- Two of these hold the battery cell of a toy quadcopter above its circuit board.
- Datum: the board's top face and the craft's centreline.
- Cell: 2.9 g, 6.5 mm high, underside 17 long × 14 wide, long edges rounded to 1 mm.
- Chips up to 0.9 mm high stand under the cell, within 3.5 mm of the centreline. The cell must not press on them.
- One pad goes on each side, centred 5.2 mm from the centreline and 0.5 mm ahead of the middle of the cell's underside.
- In a crash the cell is stopped at 300 g, which makes 8.5 N in any direction.
- The bench has no time for glue to cure.
- 400,000 a year.

Double-sided foam tape bonds at once and cushions the cell, so each pad is a plain blank cut from it on a steel-rule die.

It is 1.2 mm thick, which leaves 0.3 mm over the tallest chip. At 3 mm wide it spans from 3.7 to 6.7 mm off the centreline, clear of the chips and inside the cell's edge. At 12 mm long it stays within the cell's 17 mm.

The outer 0.7 mm lies under the cell's rounded edge and may not stick, so I count 2.3 mm of width: 8.5 / (2 × 12 × 2.3) ≈ 0.15 MPa in a straight pull. In a nose-on crash the force acts at the cell's mid-height, 3.25 mm above the pads, and tips it: 8.5 × 3.25 / (2 × 2.3 × 12² / 6) ≈ 0.25 MPa at the pads' ends. That calls for a strong foam tape, and it must also squash by less than the 0.3 mm over the chips, so the chosen grade has to be tested in a drop, both flat and nose-on. The corners have a 0.5 mm radius, so they are less apt to lift.

The model, in CadQuery:

```python
"""Cell pad. The origin is the middle of its underside, which lies on the board 5.2 mm from the craft's centreline."""

import cadquery as cq

PAD_L = 12
PAD_W = 3
PAD_T = 1.2
PAD_R = 0.5

result = (
    cq.Workplane("XY")
    .rect(PAD_L, PAD_W)
    .extrude(PAD_T)
    .edges("|Z")
    .fillet(PAD_R)
)
```
